Design one side arm of the sliding fork that carries a track's front idler. Two arms and a cross plate make a fork. Dimensions are from the idler's axle, x forward and z up.

- The axle's end bears in a 44 mm wide saddle welded to the arm's inner face. An M10 bolt through the arm retains it.
- The cross plate is 15 thick, at x = -131 to -116 and z = -11 to 59, and is welded between the arms. The tensioner pushes on it at z = 24.
- Guides in the frame at x = -206 to -194 and -96 to -84, with the fork fully forward. They are cut to suit the arm.
- The fork moves back by up to 46 mm, over a roller of 100 mm diameter centred at x = -251, z = -54.
- Frame roof at z = 66.
- Per arm: 8.3 kN backward from the track at full recoil, and 3 kN upward when the machine rides on its idlers.

Quantity: 240 a year, working in mud.

The roller decides the shape. Its top is at z = -4 and the arm's tail slides back over it, so the straight part of the arm lies above the axle line, from z = 1 to 51. That leaves 5 mm over the roller and 15 mm under the roof. At the front the profile drops into a round head of 30 mm radius about the axle.

I cut it from 10 mm S355, which welds well to saddle and cross plate. At the front guide's face the backward force acts 26 mm below the arm's middle and gives 52 + 17 = 69 MPa with its direct compression. The upward force, 84 mm ahead, gives 60 MPa and bends the arm the other way. Both are well under yield.

The tail ends at x = -216, so 10 mm still stands behind the rear guide with the fork fully forward. The 11 mm hole only passes the bolt.

The part in CadQuery (millimetres):

```python
"""Fork arm, drawn flat from the idler's axle: x forward, y up (the brief's z), z through the plate."""

import math
import cadquery as cq

PLATE = 10
CLEAR = {3: 3.4, 4: 4.5, 5: 5.5, 6: 6.6, 8: 9, 10: 11, 12: 13.5, 16: 17.5}
TRACK_PITCH = 72
TRACK_LINKS = 37
SPROCKET_TEETH = 10
AXLE_Z = 143
WHEEL_X = (TRACK_LINKS - SPROCKET_TEETH) * TRACK_PITCH / 4
FORK_TAIL = 270
FORK_Z = (144, 194)
FORK_HEAD = 30


def tangent_point(x, y, side):
    """Where a line from (x, y) touches the head's circle: side 1 is anticlockwise of the point, -1 clockwise."""
    angle = math.atan2(y, x) + side * math.acos(FORK_HEAD / math.hypot(x, y))
    return FORK_HEAD * math.cos(angle), FORK_HEAD * math.sin(angle)


back, low, top = FORK_TAIL - WHEEL_X, FORK_Z[0] - AXLE_Z, FORK_Z[1] - AXLE_Z
throat, shoulder = (-FORK_HEAD - 2, low), (-25, top)

result = (
    cq.Workplane("XY")
    .moveTo(back, low)
    .lineTo(*throat)
    .lineTo(*tangent_point(*throat, 1))
    .tangentArcPoint(tangent_point(*shoulder, -1), relative=False)
    .lineTo(*shoulder)
    .lineTo(back, top)
    .close()
    .moveTo(0, 0)
    .circle(CLEAR[10] / 2)
    .extrude(PLATE)
)
```
